- Lowest disc of a robot arm's turning drum. It carries the lower of two bearings that keep the drum upright on a fixed hub.
- Datum: the top face of the fixed foot, and the turning axis.
- Bearing 6706: 37 mm outside, 4 mm wide, lower face at 9.5 mm. Its outer ring turns with this part and must not drop out.
- The hub is 32 mm across up to 9.2 mm and stands still; this part must turn free of it.
- The next disc lies on top, its underside at 16 mm; it is 57 mm across.
- Three M4 screws come down through the drum at 26 mm radius, 120° apart. Their tips end at 8 mm, and they need their thread here.
- Radial load on the bearing up to 330 N.
- 500 needed a year.

The bearing needs a true round seat and the screws a deep thread, so this is a thick disc, 8 mm, milled from PVC sheet. It fills the height from the screws' tips to the next disc and gives M4 threads 8 mm long, twice their diameter.

The seat is bored to 36.92 mm for a press fit, from above, 6.5 mm deep, with a 0.4 mm lead-in. Below it a lip 1.5 mm thick with a 34 mm hole keeps the bearing from dropping and leaves 1 mm round the hub. At 330 N the seat sees 330 / (37 × 4) = 2.2 MPa.

A plain 57 mm disc would leave 0.5 mm outside the threads. Three lugs of 5 mm radius raise that to 3 mm. The threads are tapped in a jig.

CAD program (CadQuery, mm):

```python
"""Drum bottom; z = 0 is its underside, 8 mm above the foot's top face."""

import math
import cadquery as cq

LEAD_IN = 0.4
BASE_BEARING = (25, 37, 7)  # 6805, the drum's upper bearing; the 6706 in this disc is also 37 outside
BASE_SEAT_D = BASE_BEARING[1] - 0.08  # press fit of both
DRUM_R, DRUM_BOLT_R, DRUM_LUG_R = 28.5, 26, 5
DRUM_LIP_D = 34
DRUM_LIP_T = 1.5
DRUM_LOW_T = 8
DRUM_BOLTS = [(DRUM_BOLT_R * math.cos(a), DRUM_BOLT_R * math.sin(a)) for a in map(math.radians, (0, 120, 240))]


def drum_blank(thickness):
    lugs = cq.Workplane("XY").pushPoints(DRUM_BOLTS).circle(DRUM_LUG_R).extrude(thickness)
    return (
        cq.Workplane("XY")
        .circle(DRUM_R)
        .extrude(thickness)
        .union(lugs)
        .edges("|Z")
        .filter(lambda e: abs(math.hypot(e.Center().x, e.Center().y) - DRUM_R) < 0.01)
        .fillet(4)
    )


thickness = DRUM_LOW_T
bore = BASE_SEAT_D
depth = DRUM_LOW_T - DRUM_LIP_T
bolt_hole = 4

disc = (
    drum_blank(thickness)
    .faces(">Z")
    .workplane(origin=(0, 0, thickness))
    .cboreHole(DRUM_LIP_D, bore, depth)
)
disc = (
    disc.faces(">Z")
    .edges(cq.selectors.NearestToPointSelector((0, 0, thickness)))
    .chamfer(LEAD_IN)
)
disc = (
    disc.faces(">Z")
    .workplane(origin=(0, 0, thickness))
    .pushPoints(DRUM_BOLTS)
    .hole(bolt_hole)
)

result = disc
```
